Background: a servo motor's stator has twelve slots, and enamelled wire is wound straight onto its teeth. Each slot needs insulation between wire and steel.

- Stack: 65 mm long. An insulating plate 3 mm thick lies on each end, with openings that continue the slots.
- Slot, measured from the shaft axis: mouth 3 mm wide, tooth shoes from 34.3 mm, 9 mm wide at 36.1 mm, 16.7 mm wide at its flat floor at 50.5 mm; corners of 0.6 mm radius.
- Supply: 600 V DC link.
- Heat: the winding trips at 150 °C; resin is cast round it later.
- The wire needs as much of the slot as possible, and the mouth must stay open for the winding needle.
- Needed: 36,000 a year.

Wire space calls for a thin film, and 150 °C for a plastic with margin: PPSU, 0.25 mm thick. It is cut flat on a steel-rule die and folded hot over a form, so a cheap die and a form serve 36,000 a year.

The liner follows floor and flanks, then wraps under the tooth shoes, where a wire would otherwise touch bare steel. On each side its outer face stops 0.2 mm short of the mouth. The shoe slopes at 30.6°, so the square-cut edge leans 0.25 × sin 30.6° = 0.13 mm toward the mouth, and its inner corner is 0.07 mm short. The blank may come out at most 0.17 mm too wide before its edges reach into the mouth, and a steel-rule die holds only about ±0.25 mm: as drawn, the mouth isn't sure to stay open for the needle. The 0.2 mm (LINER_SHORT) must become 0.4 mm. The inner corner then stops 0.27 mm short, and the blank may be 2 × 0.27 / cos 30.6° = 0.63 mm too wide, enough for the die and for folds slightly off centre. The strip of shoe that this bares lies about 34.5 mm from the axis, and the coils start only at 36.5 mm.

The folds have an outside radius of 0.7 mm, larger than the slot's 0.6 mm, so the steel corners don't hold the film off the walls.

At 71 mm it stands 3 mm out of each end, through the whole end plate. That is the surface path from wire to stack.

CAD program (CadQuery, mm):

```python
"""Slot liner."""

import math
import cadquery as cq

STACK_L = 65
SLOTS, TOOTH_W, TOOTH_FOOT = 12, 10, 36  # the last along a tooth, from the axis
SLOT_MOUTH = 3
SLOT_LIP = 34.3
SLOT_FLOOR = 50.5
LINER_T, LINER_R, LINER_SHORT = 0.25, 0.7, 0.2  # a liner wraps under the tooth tips, its outer face to so far short of the slot's mouth
OVERHANG = 3  # of the liners at both ends, inside the insulators' plates: the creepage path for a 600 V link


def polar(radius, angle):
    return radius * math.cos(math.radians(angle)), radius * math.sin(math.radians(angle))


def turned(point, angle):
    c, s = polar(1, angle)
    return point[0] * c - point[1] * s, point[0] * s + point[1] * c, *point[2:]


def mirrored(right):
    """A whole outline or pattern from its right half, which runs upward."""
    return right + [(-x, *rest) for x, *rest in reversed(right)]


def slope(angle):
    return math.tan(math.radians(angle))


def moved_in(corners, by):
    """Corners (x, y, radius), counter-clockwise, with every side moved inward."""
    out = []
    for a, b, c in zip(corners[-1:] + corners, corners, corners[1:] + corners[:1]):
        u = cq.Vector(b[0] - a[0], b[1] - a[1]).normalized()
        v = cq.Vector(c[0] - b[0], c[1] - b[1]).normalized()
        step = (u + v) * (by / (1 + u.dot(v)))
        out.append((b[0] - step.y, b[1] + step.x, b[2]))
    return out


def grown(corners, by):
    """The same, moved outward, with each rounding kept on its centre."""
    turns = [(b[0] - a[0]) * (c[1] - b[1]) - (b[1] - a[1]) * (c[0] - b[0]) for a, b, c in zip(corners[-1:] + corners, corners, corners[1:] + corners[:1])]
    return [(x, y, r + (by if turn > 0 else -by)) for (x, y, r), turn in zip(moved_in(corners, -by), turns)]


HALF_PITCH = 180 / SLOTS
SLOT_SHOULDER = turned((-TOOTH_W / 2, TOOTH_FOOT), -HALF_PITCH)
SLOT_HEEL = (SLOT_SHOULDER[0] + (SLOT_FLOOR - SLOT_SHOULDER[1]) * slope(HALF_PITCH), SLOT_FLOOR)
SHOULDER_ANGLE = math.degrees(math.atan2(SLOT_SHOULDER[1] - SLOT_LIP, SLOT_SHOULDER[0] - SLOT_MOUTH / 2))
LINER_TIP = (SLOT_MOUTH / 2 + LINER_SHORT, SLOT_LIP + LINER_SHORT * slope(SHOULDER_ANGLE))
LINER_OUTSIDE = mirrored([(*LINER_TIP, 0), (*SLOT_SHOULDER, LINER_R), (*SLOT_HEEL, LINER_R)])
LINER_INSIDE = grown(LINER_OUTSIDE, -LINER_T)[1:3]  # shoulder and heel of the right half
LINER_LIP = [tip + across for tip, across in zip(LINER_TIP, polar(LINER_T, SHOULDER_ANGLE + 90))]
LINER_SECTION, LINER_L = LINER_OUTSIDE + mirrored([(*LINER_LIP, 0), *LINER_INSIDE])[::-1], STACK_L + 2 * OVERHANG

liner = cq.Workplane("XY").polyline([c[:2] for c in LINER_SECTION]).close().extrude(LINER_L)

# the inner corners first: the outer roundings would cut through them while sharp
for x, y, radius in reversed(LINER_SECTION):
    if radius > 0:
        liner = liner.edges(cq.selectors.NearestToPointSelector((x, y, LINER_L / 2))).fillet(radius)

result = liner
```
